- Case of an indexing drive: carries a level cam shaft and an upright output shaft, and holds oil to 40 mm above its base. 600 a year.
- Datum: base, mid-width, input axis.
- Each side: holder with 60 mm spigot, axis 44.6 up; 76 × 4.5 flange, outer face 44.5 from mid-width, to lie below the side; six M4 on 68.
- Output axis 45 along, within 0.05. Top: 76 mm spigot ending 80 up on a 0.5 shim, six M3 on 68. Bottom: 48 mm spigot from 8.5 to 26.5 up, two 72 × 4 flanges below it, four M4 on 61.
- Inside: cam 56 across, 37 long; rollers sweep 58.
- Far end: M10 × 1 drain and filler, M16 × 1.5 sight glass.
- Bolted by any face with M8; two 6 mm base dowels.
- Loads: 1,300 N down, 1,000 N sideways, 15 N m.
- Room: 145 × 100 × 100.

The shafts' distance must hold as the drive warms, so I choose grey iron, which expands nearly as steel does. Sand casting suits 600 a year. One core forms a 63 mm cam chamber behind the 60 mm side bores, and a 62 mm turret chamber.

The block is 130 × 90 × 90 mm. Recesses 3 mm deep reduce the milled area and leave at least 5.5 mm of wall to the chambers behind them, and 3.7 mm to the drilled ends of the M8 holes. Side and bottom seats sink the holders and cover by 0.5 mm, so they stay clear of a mounting plate.

The M8 holes are 20 mm deep. Three cross in each corner, and this depth leaves each 12 mm of whole thread. Only one long screw fits a corner.

The drain is drilled 80 mm in, past the lower holder, to the floor of the cam chamber. The bottom seat has its own O-ring groove, which leaves the holder's spigot free for an oil passage. Beside the holder seats, the near-end rim narrows to 1.8 mm, and to 0.1 mm at the chamfered edge; it carries no bearing load.

CAD program (CadQuery, mm):

```python
"""Housing."""

from math import radians, tan
import cadquery as cq

CENTRES = 45
WIDTH, LENGTH, HEIGHT = 90, 130, 90
NEAR = -40
FAR, SIDE, AXIS_Z = NEAR + LENGTH, WIDTH / 2, HEIGHT / 2
EDGE = 1.5
RECESS_W, RECESS_DEPTH, RECESS_R = 50, 3, 8
TOP_RECESS_L, SIDE_RECESS_L = 38, 48
MOUNT_M, MOUNT_INSET = 8, 10
MOUNT_DEPTH = 20  # the holes of a corner cross, and this leaves each 1.5 d of whole thread
BASE_DOWEL_D, BASE_DOWEL_DEPTH, BASE_DOWEL_Y = 6, 8, 15
CAM_ROOM_D, CAM_ROOM_W, TURRET_ROOM_D, FLOOR_Z, ROOM_R = 63, 50, 62, 24, 3
PLUG_M, PLUG_PITCH, PLUG_SEAT_D, PLUG_SEAT_DEPTH = 10, 1, 15, 2
GLASS_M = 16
GLASS_SEAT_D = 26
GLASS_SEAT_DEPTH = 2.5
DRAIN_Z, GLASS_Z, FILL_Z, PORT_DEPTH, DRAIN_DEPTH = 16, 40, 62, 18, 80
COARSE = {3: 0.5, 4: 0.7, 5: 0.8, 8: 1.25}  # ISO 261 pitches
GROOVE_W = 2
GROOVE_DEPTH = 1.15
DEBURR = 0.2
BREAK = 0.5
SUNK = 0.5
SHIM = 0.5  # sets the turret's height: ground at assembly to between 0.3 and 0.7
HOLDER_D, HOLDER_X = 76, SIDE - SUNK
HOLDER_FLANGE = 4.5
HOLDER_SPIGOT_D = 60
ECCENTRIC = 0.4
HOLDER_PCD = 68
HOLDER_SCREWS = 6
HOLDER_M = 4
HOLDER_THREAD = 7.5
BORE_Z = AXIS_Z - ECCENTRIC
UPPER_SPIGOT_D = 76
UPPER_SPIGOT = 10
UPPER_PCD = 68
UPPER_SCREWS = 6
UPPER_M = 3
UPPER_THREAD = 6
LOWER_D = 72
LOWER_T = 4
LOWER_SPIGOT_D = 48
LOWER_PCD = 61
LOWER_SCREWS = 4
LOWER_M = 4
LOWER_THREAD = 9.5
LOWER_SEAT_Z = SUNK + 2 * LOWER_T
FACES = {
    "top": cq.Plane((0, NEAR + LENGTH / 2, HEIGHT), (0, 1, 0), (0, 0, 1)),
    "base": cq.Plane((0, NEAR + LENGTH / 2, 0), (0, 1, 0), (0, 0, -1)),
    "right": cq.Plane((SIDE, NEAR + LENGTH / 2, AXIS_Z), (0, 1, 0), (1, 0, 0)),
    "left": cq.Plane((-SIDE, NEAR + LENGTH / 2, AXIS_Z), (0, 1, 0), (-1, 0, 0)),
    "near": cq.Plane((0, NEAR, AXIS_Z), (1, 0, 0), (0, -1, 0)),
    "far": cq.Plane((0, FAR, AXIS_Z), (1, 0, 0), (0, 1, 0)),
}
FACE_L = {name: WIDTH if name in ("near", "far") else LENGTH for name in FACES}
DRAIN_SEAT, FILL_SEAT = (cq.Plane((0, FAR - RECESS_DEPTH - PLUG_SEAT_DEPTH, z), (1, 0, 0), (0, 1, 0)) for z in (DRAIN_Z, FILL_Z))
GLASS_SEAT = cq.Plane((0, FAR - RECESS_DEPTH - GLASS_SEAT_DEPTH, GLASS_Z), (1, 0, 0), (0, 1, 0))
SPIGOTS = [cq.Plane((side * HOLDER_X, 0, BORE_Z), (0, side, 0), (side, 0, 0)) for side in (1, -1)]


def section(*corners):
    """Half section of a round piece from (diameter, z) corners."""
    return cq.Workplane("XZ").polyline([(d / 2, z) for d, z in corners]).close()


def seat(corners):
    """The room inside a stepped bore."""
    return section((0, corners[0][1]), *corners, (0, corners[-1][1])).revolve(360, (0, 0, 0), (0, 1, 0))


def drilled(d, depth):
    """Blind hole down from z = 0, with the point of a 140 degree drill."""
    return section((0, 0), (d, 0), (d, -depth), (0, -depth - d / 2 * tan(radians(20)))).revolve(360, (0, 0, 0), (0, 1, 0))


def mouth(d):
    """The countersink that breaks the rim of a hole."""
    return seat([(d + 2 * DEBURR, 0), (d, -DEBURR)])


def drill_depth(m, depth):
    return depth + 2 * COARSE[m]


def tapped(m, depth):
    thread = cq.Workplane("XY").circle(m / 2).extrude(-depth)
    return drilled(m - COARSE[m], drill_depth(m, depth)).union(thread)


def placed(places, tool):
    """Copies of a tool at the points of a workplane, or at its origin."""
    return places.eachpoint(lambda loc: tool.val().moved(loc), True)


def recess(name):
    """The cast recess of one face, in that face's plane."""
    length, at = {"top": (TOP_RECESS_L, -1), "base": (TOP_RECESS_L, -1), "right": (SIDE_RECESS_L, 1), "left": (SIDE_RECESS_L, 1)}.get(name, (WIDTH, 0))
    size = (RECESS_W, 2 * length) if name == "near" else (2 * length, RECESS_W)
    outline = cq.Sketch().rect(*size).vertices().fillet(RECESS_R)
    inward = cq.Plane((at * LENGTH / 2, 0, 0), (1, 0, 0), (0, 0, -1))
    return cq.Workplane(inward).placeSketch(outline).extrude(RECESS_DEPTH, taper=45)


def chambers():
    """The cored room for cam and turret."""
    cam_room = (
        cq.Workplane("YZ", origin=(0, 0, BORE_Z))
        .circle(CAM_ROOM_D / 2)
        .extrude(CAM_ROOM_W / 2, both=True)
        .edges("%CIRCLE")
        .fillet(ROOM_R)
    )
    return (
        cq.Workplane("XY", origin=(0, CENTRES, FLOOR_Z))
        .circle(TURRET_ROOM_D / 2)
        .extrude(HEIGHT - FLOOR_Z)
        .edges("<Z")
        .fillet(ROOM_R)
        .union(cam_room)
    )


SIDE_RECESS_D, LOWER_RECESS_D = HOLDER_D + 0.4, LOWER_D + 1
SIDE_SEAT = [(SIDE_RECESS_D + 2 * DEBURR, SUNK), (SIDE_RECESS_D, SUNK - DEBURR), (SIDE_RECESS_D, -HOLDER_FLANGE),
             (HOLDER_SPIGOT_D + 2 * BREAK, -HOLDER_FLANGE), (HOLDER_SPIGOT_D, -HOLDER_FLANGE - BREAK),
             (HOLDER_SPIGOT_D, CAM_ROOM_W / 2 - ROOM_R - HOLDER_X)]
UPPER_SEAT = [(UPPER_SPIGOT_D + 2 * BREAK, HEIGHT), (UPPER_SPIGOT_D, HEIGHT - BREAK), (UPPER_SPIGOT_D, HEIGHT - UPPER_SPIGOT - SHIM)]
LOWER_SEAT = [(LOWER_RECESS_D + 2 * BREAK, 0), (LOWER_RECESS_D, BREAK), (LOWER_RECESS_D, LOWER_SEAT_Z), (LOWER_SPIGOT_D + 2 * GROOVE_W, LOWER_SEAT_Z),
              (LOWER_SPIGOT_D + 2 * GROOVE_W, LOWER_SEAT_Z + GROOVE_DEPTH), (LOWER_SPIGOT_D, LOWER_SEAT_Z + GROOVE_DEPTH), (LOWER_SPIGOT_D, FLOOR_Z + ROOM_R)]

housing = (
    cq.Workplane("XY", origin=(0, NEAR + LENGTH / 2, AXIS_Z))
    .box(WIDTH, LENGTH, HEIGHT)
    .edges()
    .chamfer(EDGE)
)
for name, face in FACES.items():
    housing = housing.cut(placed(cq.Workplane(face), recess(name)))
housing = housing.cut(chambers())

# Seats and screw holes of the four holders
for spigot in SPIGOTS:
    clamps = cq.Workplane(spigot).workplane(offset=-HOLDER_FLANGE).polarArray(HOLDER_PCD / 2, 90, 360, HOLDER_SCREWS)
    housing = housing.cut(placed(cq.Workplane(spigot), seat(SIDE_SEAT)))
    housing = housing.cut(placed(clamps, tapped(HOLDER_M, HOLDER_THREAD)))
housing = housing.cut(seat(UPPER_SEAT).translate((0, CENTRES, 0)))
housing = housing.cut(seat(LOWER_SEAT).translate((0, CENTRES, 0)))
upper_screws = (
    cq.Workplane("XY", origin=(0, CENTRES, HEIGHT - UPPER_SPIGOT - SHIM))
    .polarArray(UPPER_PCD / 2, 0, 360, UPPER_SCREWS)
)
housing = housing.cut(placed(upper_screws, tapped(UPPER_M, UPPER_THREAD)))
lower_screws = (
    cq.Workplane(cq.Plane((0, CENTRES, LOWER_SEAT_Z), (1, 0, 0), (0, 0, -1)))
    .polarArray(LOWER_PCD / 2, 45, 360, LOWER_SCREWS)
)
housing = housing.cut(placed(lower_screws, tapped(LOWER_M, LOWER_THREAD)))

# Mounting holes in all six faces, and dowel holes in the base
for name, face in FACES.items():
    corners = cq.Workplane(face).rarray(FACE_L[name] - 2 * MOUNT_INSET, WIDTH - 2 * MOUNT_INSET, 2, 2)
    housing = housing.cut(placed(corners, tapped(MOUNT_M, MOUNT_DEPTH)))
    housing = housing.cut(placed(corners, mouth(MOUNT_M)))
dowels = (
    cq.Workplane(cq.Plane((0, BASE_DOWEL_Y, 0), (1, 0, 0), (0, 0, -1)))
    .pushPoints([(MOUNT_INSET - SIDE, 0), (SIDE - MOUNT_INSET, 0)])
)
housing = housing.cut(placed(dowels, drilled(BASE_DOWEL_D, BASE_DOWEL_DEPTH)))
housing = housing.cut(placed(dowels, mouth(BASE_DOWEL_D)))

# Oil ports in the far end; the drain runs on past the lower holder to the floor of the cam's room
for port in (DRAIN_SEAT, FILL_SEAT):
    housing = housing.cut(cq.Workplane(port).circle(PLUG_SEAT_D / 2).extrude(RECESS_DEPTH + PLUG_SEAT_DEPTH))
    housing = housing.cut(cq.Workplane(port).circle(PLUG_M / 2).extrude(-PORT_DEPTH))
housing = housing.cut(placed(cq.Workplane(DRAIN_SEAT), drilled(PLUG_M - PLUG_PITCH, DRAIN_DEPTH)))
housing = housing.cut(cq.Workplane(GLASS_SEAT).circle(GLASS_SEAT_D / 2).extrude(RECESS_DEPTH + GLASS_SEAT_DEPTH))
housing = housing.cut(cq.Workplane(GLASS_SEAT).circle(GLASS_M / 2).extrude(-PORT_DEPTH))

result = housing
```
